- Stiffens a drone's 2 mm bottom deck from below, between a landing leg and the arm bracket further out.
- Datum: aircraft centre, x outward over the leg.
- Leg mount below, held by M3 screws from above the deck, on a 28 × 28 square centred at x = 98. Its face runs from x = 78 to 118 and is 36 wide.
- Arm bracket above the deck: M3 threads at x = 129 and 139, 16.75 to each side.
- The arm folds down through a deck notch 27 wide that begins at x = 142.
- Neighbours under the deck: a cable grommet up to x = 74 and an antenna from y = 28.5.
- Hard landing: 258 N upward on the skid, which bends the leg's root with 34 N·m across and 42 N·m fore and aft.
- 120 a year.

Two millimetres of deck would have to carry the leg's bending moment alone. I add a 3 mm plate of 7075. Lying loose on each other, the two sheets are (27 + 8) / 8 = 4.4 times as stiff as the deck.

The plate runs from x = 77 to 145 and is 44 mm wide. That covers the whole face of the leg mount and all four bracket screws, so the landing load reaches the solid bracket, and it stays clear of grommet and antenna. The outer end is notched 27 mm wide from x = 142, flush with the deck's own notch, so that the folding arm passes.

The eight holes are 3.4 mm. The part is flat, so a laser-cut blank, deburred and anodised, is all it takes.

The part in OpenSCAD (millimetres):

```openscad
// Leg plate. It doubles the bottom deck above the +x leg, and leads the landing load into the arm's bracket.

$fn = 96;

M3_CLEAR = 3.4;
BELLY = 376;  // underside of the bottom deck
FORK_W = 27;
BRACKET_HOLE_Y = 16.75;
BRACKET_LOW_HOLES = [129, 139];
NOTCH_R = 142;  // where the bottom deck's notch for the folding arm begins
SKID_X = 229;
SKID_CAP_D = 26;
SKID_Z = SKID_CAP_D / 2;
SPLAY = 20;
LEG_PLATE = [77, 145];  // from, to
LEG_PLATE_W = 44;
LEG_PLATE_T = 3;
LEG_TOP = (BELLY - LEG_PLATE_T - SKID_Z) / cos(SPLAY);
LEG_X = SKID_X - LEG_TOP * sin(SPLAY);
LEG_HOLES = 28;

LEG_SPOTS = [for (x = [-1, 1], y = [-1, 1]) [LEG_X + x * LEG_HOLES / 2, y * LEG_HOLES / 2]];
LEG_PLATE_SPOTS = [for (x = BRACKET_LOW_HOLES, t = [-1, 1]) [x, t * BRACKET_HOLE_Y]];

module rounded_rectangle(w, h, r) {
    offset(r = r)
        square([w - 2 * r, h - 2 * r], center = true);
}

x0 = LEG_PLATE[0];
x1 = LEG_PLATE[1];

linear_extrude(height = LEG_PLATE_T)
    difference() {
        translate([(x0 + x1) / 2, 0])
            rounded_rectangle(x1 - x0, LEG_PLATE_W, 3);
        translate([NOTCH_R + 15, 0])
            rounded_rectangle(30, FORK_W, 1);
        for (spot = concat(LEG_SPOTS, LEG_PLATE_SPOTS))
            translate(spot)
                circle(d = M3_CLEAR);
    }
```
